Nine M8 screws of class 12.9, each tightened to 32 kN, hold a robot's cast aluminium arm to its elbow drive. Their 13 mm heads would sink into the casting, which should see no more than 150 MPa. Design what goes between.

The screws stand on a 62 mm circle, in 9 mm holes, at the bottom of a round recess 82 mm across. An M10 grease plug in the centre must stay within reach of its key, and an 8 mm dowel, 34 mm from the centre and midway between two screws, must not creep out. Thirty-five-millimetre screws need at least 14 mm in the drive beyond the casting's 16 mm floor. The place is dry and covered. Quantity: 1,000 a year.

Under a bare head the ring of contact is π/4 × (13² − 9²) = 69 mm², so 32 kN presses with 463 MPa, three times what the aluminium may see. Nine loose washers would be slow to place at the bottom of a recess, so one ring serves all the screws.

It is 4 mm thick. The load spreads at about 45° to a 21 mm circle, or 283 mm². The ring's rim trims 7 mm² off that, which leaves 116 MPa on the casting. Beside the dowel, whose hole takes another 14 mm², it is 122 MPa. The screws are 21.2 mm apart, so a thicker ring would gain little. It also leaves 35 − 4 − 16 = 15 mm of screw in the drive.

The ring itself takes the 463 MPa, which calls for 450 HB wear plate. That is laser-cut and blackened, with no machining. At 81 mm outside it drops into the recess, and its 40 mm bore leaves the plug free while the ring covers the dowel.

CAD program (CadQuery, mm):

```python
"""J3 pressure ring."""

import cadquery as cq

OUT_CIRCLE, OUT_BOLTS, OUT_BOLT = 62, 9, 8
RECESS = 82
PRESSURE_RING = 4  # hard steel under the heads of the output screws, which spreads J3's preload to 122 MPa at most

result = (
    cq.Workplane("XY")
    .circle((RECESS - 1) / 2)
    .circle((2 * OUT_CIRCLE - RECESS - 2) / 2)
    .polarArray(OUT_CIRCLE / 2, 0, 360, OUT_BOLTS)
    .circle((OUT_BOLT + 1) / 2)
    .extrude(PRESSURE_RING)
)
```
